We need the rod that joins an air piston to the cam of a gripper. Datum: the bottom of the piston's socket.

At 0: the piston's socket, 8 mm bore and 3.5 mm deep. An M3 screw comes through it and reaches 6.2 mm into the rod. This joint must be airtight at 8 bar.

At 40.5 mm: the bottom of the cam's socket, 7 × 8.1 mm and 3 mm deep, which must keep rod and cam from turning on each other. An M5 screw reaches 10 mm into the rod.

Between them the rod slides 5 mm in a greased 8 H7 brass bush and through an O-ring, which the cam end must pass at assembly without cutting it. The air may be moist.

It pushes with 393 N and pulls with 352 N. If one jaw meets the work alone, the cam end also sees about 7.3 N·m of bending across the socket's 7 mm width. Yearly need: 500.

Moist air and a rubbing seal call for a hard stainless surface. I use 420 bar, turned and tapped at both ends, toughened to 32 HRC and ground to 7.94 mm.

At the cam end two milled flats, 6.9 mm apart, fit the 7 mm socket and also take a 7 mm spanner during assembly. With the M5 thread inside, 7.3 N·m gives about 200 MPa of bending there. The steel yields near 780, which leaves room for the screw's clamping load.

The same end has a ramp 0.8 mm long, and the flats run out in a 4 mm radius, so the O-ring is led over both.

At the piston end a 6.4 mm step, 1.5 mm long, holds a 6 × 1 O-ring. In the 8 mm socket it has 0.8 mm of room, a 20% squeeze, which seals the joint. The threads are 11 mm and 7 mm deep, a little more than the screws reach.

The part in CadQuery (millimetres):

```python
"""Piston rod. Origin: the end in the piston."""

from math import radians, tan
import cadquery as cq

PLAY = 0.06  # off the rod, to run in its bush; pressing the bush in takes up 0.02 of it
EDGE = 0.3  # broken edges and small lead-ins
FINE_EDGE = 0.2  # mouths of threads, and edges beside a seal
DRILL_POINT = 140
M3, M5 = 3, 5
PITCH = {M3: 0.5, M5: 0.8}
TAP_LEAD, RUN_OUT = 2, 1.5  # pitches that a tap goes past the full thread, and its drill past the tap
BODY_L = 27.5
PLATE_L = 7.5
TONGUE_L = 13.5
SPIGOT_L = 5
BRIDGE_GAP = 1  # between the gripper's head and the cam, jaws shut
STROKE = 5
ROD_D = 8
CAM_SOCKET, PISTON_SOCKET = 3, 3.5  # how deep the rod's ends sit
NOSE_LEAD = 0.8  # length of the ramp that opens the rod seal
FLATS_W, FLATS_L, FLATS_R = 6.9, 3.2, 4  # for the cam's socket and a 7 mm spanner; the radius leads the rod seal over
TAIL_D, TAIL_L = 6.4, 1.5  # step for the O-ring in the piston's socket
NOSE_THREAD, TAIL_THREAD = 11, 7
BUMPER_L = 2
HEAD_L = PLATE_L + TONGUE_L
CAM_AT = BODY_L + HEAD_L + BRIDGE_GAP
SPIGOT_AT = BODY_L - SPIGOT_L
PISTON_AT = SPIGOT_AT - STROKE - BUMPER_L
ROD_AT = PISTON_AT - PISTON_SOCKET
ROD_L = CAM_AT + CAM_SOCKET - ROD_AT


def point_length(d):
    """Height of a drill's cone."""
    return d / 2 / tan(radians(DRILL_POINT / 2))


def tap_depth(thread, depth):
    """How deep the tap's tip goes to leave that depth of full thread."""
    return depth + TAP_LEAD * PITCH[thread]


def tap_drill(thread, depth):
    """Diameter and full depth of the drill for a blind thread."""
    return thread - PITCH[thread], tap_depth(thread, depth) + RUN_OUT * PITCH[thread]


def tapped(thread, depth):
    """Cutter for a blind tapped hole, down from the origin."""
    tap_l = tap_depth(thread, depth)
    drill_d, drill_l = tap_drill(thread, depth)
    return (
        cq.Workplane("XZ")
        .polyline([
            (0, 0),
            (thread / 2 + FINE_EDGE, 0),
            (thread / 2, -FINE_EDGE),
            (thread / 2, -tap_l),
            (drill_d / 2, -tap_l),
            (drill_d / 2, -drill_l),
            (0, -drill_l - point_length(drill_d)),
        ])
        .close()
        .revolve(360, (0, 0), (0, 1))
    )


r = (ROD_D - PLAY) / 2
rod = (
    cq.Workplane("XZ")
    .polyline([
        (0, 0),
        (TAIL_D / 2 - FINE_EDGE, 0),
        (TAIL_D / 2, FINE_EDGE),
        (TAIL_D / 2, TAIL_L),
        (r - FINE_EDGE, TAIL_L),
        (r, TAIL_L + FINE_EDGE),
        (r, ROD_L - NOSE_LEAD),
        (r - EDGE, ROD_L),
        (0, ROD_L),
    ])
    .close()
    .revolve(360, (0, 0), (0, 1))
)
flats = (
    cq.Workplane("XZ", origin=(0, 0, ROD_L))
    .pushPoints([(-FLATS_W / 2 - FLATS_R, 0), (FLATS_W / 2 + FLATS_R, 0)])
    .slot2D(2 * FLATS_L + 2 * FLATS_R, 2 * FLATS_R, 90)
    .extrude(r, both=True)
)

result = (
    rod.cut(flats)
    .cut(tapped(M5, NOSE_THREAD).translate((0, 0, ROD_L)))
    .cut(tapped(M3, TAIL_THREAD).rotate((0, 0, 0), (1, 0, 0), 180))
)
```
